- The moving half of a robot's base stop: it turns with the turntable and strikes a fixed buffer near each end of the turn.
- Seat: a flat on the turntable's ductile-iron neck, 124 mm in front of the base axis, about 115 mm wide and 27 mm high at its middle, centred 44 mm above the top of the base. It may be drilled and tapped 16 mm deep.
- Buffer: a polyurethane tube of 44 mm diameter on a 20 mm steel post, 172 mm behind the base axis, from 13 to 55 mm above the top of the base.
- First touch is wanted about 168° from straight ahead, both ways.
- Free band for the whole piece: 26 to 58 mm above the top of the base.
- Force at the buffer: 6.6 kN from a stalled drive. In a runaway the post starts to bend at about 15 kN, and the dog must outlast it.
- One per robot, 300 robots a year.

The touch angle sets the nose's width. Half the nose plus half the buffer, 14 + 22 = 36 mm at a radius of 172 mm, is 12° short of straight behind, so a 28 mm nose touches at 168°. It reaches 52 mm out from the seat, to a radius of 176 mm, which takes it past the buffer's centre.

With the buffer squeezed, the push acts up to 34 mm beyond the nose's root. At 15 kN the section, 28 x 26 mm, sees 15,000 x 34 / 3,400 = 150 MPa. C45 stays elastic, so the post is what bends.

The same push tries to peel the dog off its seat. A plate 114 mm wide and 12 mm thick gives the two M10 screws, 56 mm apart, a long lever against that. Their heads are countersunk. Plate and nose are milled in one from flat bar, 26 mm high, in one set-up, so there is no joint at the root.

The model, in FreeCAD:

```python
"""Stop dog. Meets the buffer on the base just past each end of the base axis' range.
z = 0 is the face that lies on the seat, and z points away from the base axis; y is up, and y = 0 lies 44 mm above the top of the base."""

import FreeCAD as App
import Part
from FreeCAD import Vector

CLEARANCE = {3: 3.4, 4: 4.5, 5: 5.5, 6: 6.6, 8: 9, 10: 11, 12: 13.5, 16: 18}
SUNK_HEAD = 2.24
DOG_W = 114
DOG_H = 26
DOG_T = 12
DOG_NOSE_W = 28
DOG_NOSE_L = 52
DOG_SPAN = 56
DOG_THREAD = 10


DOG_SPOTS = [(-DOG_SPAN / 2, 0), (DOG_SPAN / 2, 0)]


def countersunk(shape, z, places, thread, depth):
    """Through holes for ISO 10642 screws."""
    head, hole = SUNK_HEAD * thread / 2, CLEARANCE[thread] / 2
    sink = head - hole
    for x, y in places:
        shank = Part.makeCylinder(hole, depth - sink, Vector(x, y, z - depth))
        cone = Part.makeCone(hole, head, sink, Vector(x, y, z - sink))
        shape = shape.cut(shank.fuse(cone))
    return shape


def dog_outline():
    plate, nose = DOG_W / 2, DOG_NOSE_W / 2
    return [(-plate, 0), (plate, 0), (plate, DOG_T), (nose, DOG_T), (nose, DOG_NOSE_L), (-nose, DOG_NOSE_L), (-nose, DOG_T), (-plate, DOG_T)]


points = [Vector(x, -DOG_H / 2, z) for x, z in dog_outline()]
dog = Part.Face(Part.makePolygon(points + points[:1])).extrude(Vector(0, DOG_H, 0))
dog = countersunk(dog, DOG_T, DOG_SPOTS, DOG_THREAD, DOG_T)

result = dog.removeSplitter()
Part.show(result)
```
